The ball store on top of a table tennis launcher: an open tray fixed to a funnel. Origin: the machine's vertical axis; z from the table.

- Holds at least 50 balls of 40 mm, loosely poured; the player should see from a distance how many are left.
- Funnel: polycarbonate, with an oval flange 277 x 227 mm, top at z 430. Its mouth is 249.6 x 199.6 mm inside, and no ball may catch at the joint. On the -x side its wall slopes in from there: 3 mm down, the inside is 124.0 mm from the axis.
- The flange has holes for 2.2 mm screws at (±133, 0) and (0, ±108). The funnel shrinks differently from other plastics after moulding.
- Limits for the whole machine: 330 x 280 mm, 600 mm high. It swings 15.5° to each side.
- It is lifted off by its rim, with the funnel, to clear jams.
- Balls weigh 2.7 g each.
- Low cost; indoors; 4,000 a year.

The tray must be clear and cheap and carries under 0.3 kg of balls, so it is SAN, moulded in a polished tool. SAN is stiff but less tough than polycarbonate; a fall can crack it, which I accept for the price.

It is a rounded oblong, 290 x 240 mm at the rim and 96 mm deep, with 2.5 mm walls. Taken as an ellipse inside, it has about 4.7 litres. At 60% packing that is over 80 balls to the brim, so 50 leave room for a heap.

A bead round the rim, 7 mm high, stiffens the open edge and gives fingers a hold. The floor is open in the middle, and a lip reaches 3 mm down into the funnel's mouth, so balls roll over no upward step. On the -x side the lip's foot stands 123.5 mm from the axis, which leaves 0.5 mm to the funnel's sloping wall for unlike shrinkage, as much as the screws' slots allow each way. A lip 0.5 mm further out would touch the funnel there.

The four screws sit in radial slots with 1 mm of travel, because tray and funnel shrink unalike. The slots are recessed, which leaves 1.8 mm under each head and keeps the heads low.

The model, in CadQuery:

```python
"""Hopper."""

import math
import cadquery as cq

DRAFT = 1.0
WALL = 2.5
SMALL_CLEAR = 2.4
SMALL_BOSS = 4.8
HOPPER_HALF, HOPPER_Z, HOPPER_ARCS = (145, 120), (430, 526), (150, 230, 85)  # radii of ends, sides and corners
BEAD = 1.3
BEAD_H = 7
MOUTH_INSET = 18
HOPPER_SCREWS, HOPPER_SEAT = [(133, 0), (-133, 0), (0, 108), (0, -108)], 1.8
HOPPER_SLOT = 1  # each screw's travel toward the middle and back, since hopper and funnel shrink unalike
FUNNEL_WALL = 2.2


def polar(at, r, angle):
    return at[0] + r * math.cos(math.radians(angle)), at[1] + r * math.sin(math.radians(angle))


def oval(inset, z):
    """The hopper's outline of eight arcs, at height z and facing down."""
    (a, b), (end, side, corner) = HOPPER_HALF, HOPPER_ARCS
    # the corner's centre, from the centres of the end (a - end, 0) and the side (0, b - side)
    r1, r2, d = end - corner, side - corner, math.hypot(end - a, b - side)
    start = math.degrees(math.atan2(b - side, end - a) + math.acos((r1**2 + d**2 - r2**2) / (2 * r1 * d)))
    centre = polar((a - end, 0), r1, start)
    stop = math.degrees(math.atan2(centre[1] - (b - side), centre[0]))
    (px, py), (mx, my), (qx, qy) = [polar(centre, corner - inset, t) for t in (start, (start + stop) / 2, stop)]
    return (
        cq.Workplane(cq.Plane((0, 0, z), (1, 0, 0), (0, 0, -1)))
        .moveTo(px, py)
        .threePointArc((mx, my), (qx, qy))
        .threePointArc((0, b - inset), (-qx, qy))
        .threePointArc((-mx, my), (-px, py))
        .threePointArc((inset - a, 0), (-px, -py))
        .threePointArc((-mx, -my), (-qx, -qy))
        .threePointArc((0, inset - b), (qx, -qy))
        .threePointArc((mx, -my), (px, -py))
        .threePointArc((a - inset, 0), (px, py))
        .close()
    )


def prism(inset, z0, z1, taper, edge=0):
    """An oval extruded from height z0 down to z1. It narrows by taper on the way; edge rounds its far end."""
    body = oval(inset, z0).extrude(z0 - z1, taper=taper)
    return body.faces("<Z").edges().fillet(edge) if edge else body


def hopper_body(inset):
    return prism(BEAD + inset, HOPPER_Z[1], HOPPER_Z[0] + inset, DRAFT, edge=5 - inset)


low, top = HOPPER_Z
result = (
    hopper_body(0)
    .union(prism(0, top, top - BEAD_H, DRAFT, edge=1))
    .union(prism(MOUTH_INSET + FUNNEL_WALL + 1, low + 1, low - 3, 4))  # its foot clears the funnel's sloping wall by 0.5 on the -x side
    .cut(hopper_body(WALL))
    .cut(prism(MOUTH_INSET + FUNNEL_WALL + 2.7, low + WALL, low - 3, 4))
)
for x, y in HOPPER_SCREWS:
    angle = math.degrees(math.atan2(y, x))
    for width, z in ((SMALL_CLEAR, low), (SMALL_BOSS, low + HOPPER_SEAT)):
        result = result.cut(
            cq.Workplane("XY", origin=(x, y, z))
            .slot2D(HOPPER_SLOT + width, width, angle)
            .extrude(low + WALL - z)
        )
```
